- Sits between the two bearings of a track wheel and carries the clamping force from one inner ring to the other.
- Bearings: two 6204 (20 × 47 × 14 mm). Their outer rings seat on shoulders 35.8 mm apart.
- Inner rings: 28.6 mm across at the face; the seals begin just outside.
- Axle: 19.98 mm, passing through and turning with the spacer.
- The axle's M16 nut is tightened to 90 N·m, about 28 kN of clamping force.
- The balls must carry no load from that force.
- Sealed in, with no water or dirt.
- Ten to a robot, 1200 a year.

Length is what matters here. The outer rings seat 35.8 mm apart, so the spacer is 36 mm long. The inner rings then clamp solid with 0.1 mm of float at each outer ring, and the nut's force never passes through the balls.

The outside is 27 mm, just under the inner ring's 28.6 mm face, so it bears on steel and stays off the seal. The bore is 20.1 mm and slides over the axle.

That leaves π/4 × (27² − 20.1²) = 255 mm² of section, and 28 kN gives 110 MPa, which C45 carries without hardening.

A plain ring like this is turned from bar and parted off, with both ends faced. It stays uncoated, so that no layer settles under the clamped faces.

The model, in CadQuery:

```python
"""Wheel spacer."""

import cadquery as cq

AXLE_D = 20
WHEEL_BEARING = (AXLE_D, 47, 14)
TUBE_END = 32
WHEEL_BEARING_AT = TUBE_END - WHEEL_BEARING[2]

bore = AXLE_D + 0.1
outside = 27
width = 2 * WHEEL_BEARING_AT

result = cq.Workplane("XY").circle(outside / 2).circle(bore / 2).extrude(width)
```
